A horizontal vacuum tank with a pump on top must stand on two cross-supports of a hanging beam. This part joins the tank to one support.

- The tank is 610 mm in diameter, its axis 358 mm above the support's top.
- The support is 100 mm wide, with two M12 threads on its centre line, 215 mm to each side of the tank's axis.
- Tank and beam are both weldments, so their hole positions can be a few millimetres out.
- The tank set weighs about 200 kg and rests on two of these parts; the beam tilts up to 5°.
- The bolts are fitted from above, with the tank in place.
- Sixteen a year.

The load is only about 1 kN, so what matters is a wide cradle and reachable bolts. One piece of 6 mm S235, laser cut and bent once, gives both: a foot 520 × 90 mm and an upright web 185 mm high.

The web's top is cut to the tank's 305 mm radius. It holds the tank over an arc of about 110°, so the set cannot roll, and the long seam lets it be welded on. Under the tank 53 mm of height remains.

The web stands at one edge of the foot, with its near face 39 mm from the bolts' line. That leaves room for a washer and socket, and the tank's wall is about 140 mm above the foot there. The holes are 16 mm for M12 bolts, which takes up the errors of two welded frames.

The model, in CadQuery:

```python
"""Saddle. Stands on its foot, between its two bolts."""

import cadquery as cq

WELDED_CLEARANCE = 16  # for M12 between two welded frames
BEARER_TOP = 50
TANK_D = 610
TANK_Z = 408
SADDLE_W = 520
SADDLE_H = 185
SADDLE_FOOT = 90
SADDLE_T = 6
SADDLE_R = 8
SADDLE_BOLT_X = 215
SADDLE_WEB = 45  # behind the bolts

bend = SADDLE_R + SADDLE_T
saddle = (
    cq.Workplane("YZ")
    .moveTo(SADDLE_WEB - SADDLE_FOOT, 0)
    .lineTo(SADDLE_WEB - bend, 0)
    .tangentArcPoint((SADDLE_WEB, bend), relative=False)
    .lineTo(SADDLE_WEB, SADDLE_H)
    .lineTo(SADDLE_WEB - SADDLE_T, SADDLE_H)
    .lineTo(SADDLE_WEB - SADDLE_T, bend)
    .tangentArcPoint((SADDLE_WEB - bend, SADDLE_T), relative=False)
    .lineTo(SADDLE_WEB - SADDLE_FOOT, SADDLE_T)
    .close()
    .extrude(SADDLE_W / 2, both=True)
)

tank = (
    cq.Workplane("XZ")
    .center(0, TANK_Z - BEARER_TOP)
    .circle(TANK_D / 2)
    .extrude(SADDLE_FOOT, both=True)
)
bolts = (
    cq.Workplane("XY")
    .pushPoints([(-SADDLE_BOLT_X, 0), (SADDLE_BOLT_X, 0)])
    .circle(WELDED_CLEARANCE / 2)
    .extrude(SADDLE_T)
)

result = saddle.cut(tank).cut(bolts)
```
